A slide stainer lifts its slide racks with a hook driven by a pinion, and this part turns the pinion's rotation into the lift. It is screwed to the hook's flat, 2 mm thick upright sheet.

With the hook at its home height, take the pinion's axis as zero. The pinion has module 1, 24 teeth, a 20 degree pressure angle and a 10 mm face; its pitch line runs 11 mm off the sheet. Over the stroke, it meshes from 2 mm below zero to 123 above. The sheet has M3 screws at 5, 61 and 117. A home sensor looks for the part's surface at 125. A roof leaves room up to 143.

The usual load is 7 N, and a stalled motor gives 35 N. Solvent vapour and drips reach it. Annual quantity: 200.

The teeth work unprotected in vapour and drips, so the bar is stainless steel 303, which also cuts well. It is sawn to 10 x 12 x 140 mm, and its teeth are then cut at module 1.

The length runs from 8 mm below the pinion's axis to 132 above. That covers the 125 mm of meshing with a few millimetres over at each end, and gives the home sensor metal to see at 125. The 12 mm height puts the tooth tips 1 mm above the pitch line.

Strength is ample: 35 N on a 10 mm face gives roughly 10 N/mm² at the tooth root. Three blind M3 threads enter from the back. Their holes end 6 mm deep, and the tooth roots lie 9.75 mm from the back, so the screws never break into the teeth.

The model, in CadQuery:

```python
"""Gear rack, in the machine's coordinates: z runs up, and the pinion's axis, the brief's zero, lies at z = 375.
The back lies on x = -374.5, and the teeth face +x."""

import math
import cadquery as cq

STEEL, THIN = 2, 1.5  # sheet thicknesses
PITCH, ROW_PITCH = 66.5, 146
COLUMNS = [-402 + k * PITCH for k in range(12)]
ROWS = [125 + k * ROW_PITCH for k in range(3)]
HOOK_X, HOOK_Y = COLUMNS[0], ROWS[2]
ARM_X = HOOK_X + 105  # outer face of the sheet cover on the arm that carries the hook and its drive
RAIL_H = 13
ARM_T = 12
ARM_FACE = ARM_X - THIN - ARM_T
HEAD_T = 8
HEAD_BACK = ARM_FACE - RAIL_H
HEAD_FACE = HEAD_BACK - HEAD_T
BLOCK_T = 30
MODULE = 1
FACE_W = 10
HOOK_FACE = HEAD_FACE - RAIL_H - BLOCK_T
GEAR_RACK_H, GEAR_RACK_Z, RACK_GAPS, GEAR_Y, PINION_Z = 12, (367, 507), range(-2, 42), HOOK_Y + 9, 375
PITCH_LINE = HOOK_FACE + GEAR_RACK_H - MODULE

SCREW_D, SCREW_L = 3, 6
SCREW_Z = (380, 436, 492)
PITCHES = {3: 0.5, 4: 0.7}

step, lean = math.pi * MODULE, math.tan(math.radians(20)) * MODULE
gap = [(-step / 4 - lean, MODULE), (-step / 4 + 1.25 * lean, -1.25 * MODULE), (step / 4 - 1.25 * lean, -1.25 * MODULE), (step / 4 + lean, MODULE)]
line = [(PITCH_LINE + h, PINION_Z + k * step + u) for k in RACK_GAPS for u, h in gap]

rack = (
    cq.Workplane("XZ", origin=(0, GEAR_Y + FACE_W / 2, 0))
    .polyline([
        (HOOK_FACE, GEAR_RACK_Z[0]),
        (PITCH_LINE + MODULE, GEAR_RACK_Z[0]),
        *line,
        (PITCH_LINE + MODULE, GEAR_RACK_Z[1]),
        (HOOK_FACE, GEAR_RACK_Z[1]),
    ])
    .close()
    .extrude(FACE_W)
)

# blind tapped holes: the thread, then the tip of the core hole beyond it
thread_depth = SCREW_L + 1 - STEEL
core_depth = thread_depth + 2 * PITCHES[SCREW_D]
screw_points = [(GEAR_Y, z) for z in SCREW_Z]
back = cq.Workplane("YZ", origin=(HOOK_FACE, 0, 0)).pushPoints(screw_points)
threads = back.circle(SCREW_D / 2).extrude(thread_depth)
cores = (
    cq.Workplane("YZ", origin=(HOOK_FACE, 0, 0))
    .pushPoints(screw_points)
    .circle((SCREW_D - PITCHES[SCREW_D]) / 2)
    .extrude(core_depth)
)

result = rack.cut(threads).cut(cores)
```
